A robot vacuum rests its nose on one small trailing wheel, which you are to design. It turns on a fixed steel pin of 3 mm diameter, whose axis lies 12 mm above the floor. The fork's cheeks stand 14.5 mm apart at their closest, and the head of its swivel pin ends 24.7 mm above the floor. The robot moves at 0.3 m/s over carpet, tiles and damp boards, among hair and grit, and the whole 38 N of its weight can land on this wheel for a moment at a door sill. The wheel must run without lubrication and leave no marks when the robot turns. We need 100,000 a year.

The axle's height fixes the diameter at 24 mm. I make the wheel 14 mm wide, which leaves at least 0.25 mm to each cheek and little room for hair.

Acetal slides on steel without grease and takes up hardly any water. The bore is 3.24 mm. At 38 N the pin's pressure is 38 / (3 × 14) = 0.9 MPa, which is low for acetal.

The wheel is injection moulded and parted at its middle. A solid one would sink as it cools, so a 2 mm web joins a hub and a rim, with a recess on each side. The tread is crowned by 0.6 mm towards each edge, and the edges are rounded by 1 mm. It therefore scrubs less when the fork swivels, and the parting line lies on the crown.

The model, in OpenSCAD:

```openscad
// Caster wheel, drawn lying on its side: the origin is at its middle, 12 mm above the floor in use, and the axle runs along z.

$fn = 96;

CASTER_D = 24;
CASTER_W = 14;

r = CASTER_D / 2;
half = CASTER_W / 2;

crown = 0.6;    // the tread is this much lower at its edges
round_r = 1;    // rounding of the tread's edges
slope = atan(crown / half);
round_x = r - crown - round_r * (1 - sin(slope)) / cos(slope);

function arc(x, y, radius, from, to, steps = 24) =
    [for (i = [0 : steps])
        let (a = from + (to - from) * i / steps)
        [x + radius * cos(a), y + radius * sin(a)]];

rotate_extrude()
    polygon(concat(
        [[1.62, -half], [3.4, -half], [3.5, -1], [r - 2.5, -1], [r - 2.4, -half]],
        arc(round_x, -half + round_r, round_r, -90, -slope),
        [[r, 0]],
        arc(round_x, half - round_r, round_r, slope, 90),
        [[r - 2.4, half], [r - 2.5, 1], [3.5, 1], [3.4, half], [1.62, half]]
    ));
```
